To reach the fuses, a technician opens a panel in the sloping nose of the robot's ABS cover, and this is that panel. The cover is 2.7 mm thick, with an opening of 227 × 117 mm and 4.5 mm corners; behind it a 3 mm aluminium ring leaves 204 × 94 mm clear, and a rubber seal on the ring is 0.8 mm thick when pressed. The panel should end level with the cover's skin, carry a bonded name plate of 196 × 58 mm in its middle, keep out rain from -15 to 60 °C and bear a hand pushing with 100 N; 30 are made a year.

The seal takes 0.8 mm of the cover's 2.7 mm, which leaves 1.9 mm. Sheet of 2 mm therefore ends within 0.1 mm of the skin. I use 5052-H32, laser cut flat.

At 226 × 116 mm the panel has a 0.5 mm gap all round. In the cold the ABS opening closes on the aluminium by 227 × 35 K × 0.00007 = 0.56 mm, or 0.28 mm a side, so the panel stays free.

Thin sheet bows between its screws and lets the seal go slack. Eighteen M3 screws, 36 mm apart along the long sides and 35 mm at the ends, keep the pressure even. They stand 5 and 6 mm from the edges, over the 11 mm wide seal, and leave the middle free for the name plate.

A 100 N push across the 94 mm span gives 2,350 N mm. On a strip 94 mm wide that is 37.5 MPa.

The part in FreeCAD (millimetres):

```python
"""Hatch."""

import FreeCAD as App
import Part
from FreeCAD import Vector

CLEAR = {2: 2.4, 2.5: 2.9, 3: 3.4, 4: 4.5, 5: 5.5, 6: 6.6, 8: 9}

HATCH_SIZE = (226, 116)
HATCH_T = 2
HATCH_SCREWS = [(36 * i, 104 * (j / 3 - 0.5), 0) for i in range(-3, 4) for j in range(4) if abs(i) == 3 or j in (0, 3)]
radius = 4

length, width = HATCH_SIZE
piece = Part.makeBox(length, width, HATCH_T, Vector(-length / 2, -width / 2, 0))
corners = [e for e in piece.Edges if e.BoundBox.ZLength > HATCH_T / 2]
piece = piece.makeFillet(radius, corners)

holes = [Part.makeCylinder(CLEAR[3] / 2, HATCH_T + 2, Vector(x, y, -1)) for x, y, _ in HATCH_SCREWS]
piece = piece.cut(holes)

result = piece
Part.show(result)
```
